A push-in port on a vacuum pad needs a seal round its 4 mm tube.

- Datum: the step in the port's body against which the seal sits; the tube comes from the positive side. The step's opening is 5.1 mm.
- The chamber is 6.6 mm in diameter and 2.6 mm long. A plastic ring closes it, and a moulding mark on that ring may stand 0.5 mm into the chamber.
- The tube is 4 mm within 0.1 mm, cut square and pushed through by hand, many times over.
- It must hold −60 kPa without being clamped endwise.
- The pad handles boards that silicone would spoil.
- 5,000 a year.

Since nothing may clamp the seal endwise, it has to work between tube and chamber wall. There the gap is 1.3 mm. The seal is 6.9 mm outside with a bead of 3.7 mm bore, so the rubber is 1.6 mm thick and is squeezed by 19 %. On a tube 0.1 mm under size 16 % remains.

The bead lies near the step, from 0.4 to 0.7 mm. On the tube's side a cone opens from it to 5.8 mm over 1.3 mm of length, so a square-cut end slides in and does not push the bead ahead of it. Behind the bead a shorter cone opens toward the step.

At 2 mm long the seal stays 0.1 mm clear of the largest moulding mark. A small bevel on the outer edge helps it into the chamber.

It is compression moulded in nitrile of 70 Shore A, which avoids silicone.

The part in FreeCAD (millimetres):

```python
"""Tube seal 4."""

import FreeCAD as App
import Part
from FreeCAD import Vector

TUBE = 4  # outside diameter of the push-in tube, ISO 14743
EDGE = 0.2
SEAL_GLAND = 1.3
SEAL_L = 2
SEAL_BAND = 0.55
SEAL_FIT = 0.15  # in the barrel, a side
SEAL_BITE = 0.15  # of the bead on the tube, a side: with the fit, a squeeze of 19 per cent
SEAL_BEAD_Z = (0.4, 0.7)


def half_section(points):
    """A closed outline of (radius, height) points, to be revolved."""
    corners = [Vector(r, 0, z) for r, z in points]
    return Part.Face(Part.makePolygon(corners + corners[:1]))


def tube_seal_inside(tube):
    """(radius, z): a long cone leads the tube onto the bead, which is squeezed between tube and barrel, and so holds vacuum and pressure alike."""
    band, bead = tube / 2 + SEAL_GLAND + SEAL_FIT - SEAL_BAND, tube / 2 - SEAL_BITE
    return [(band, 0), *((bead, z) for z in SEAL_BEAD_Z), (band, SEAL_L)]


outer = TUBE / 2 + SEAL_GLAND + SEAL_FIT
section = half_section([*tube_seal_inside(TUBE), (outer, SEAL_L), (outer, 2 * EDGE), (outer - EDGE, 0)])

result = section.revolve(Vector(0, 0, 0), Vector(0, 0, 1), 360)
Part.show(result)
```
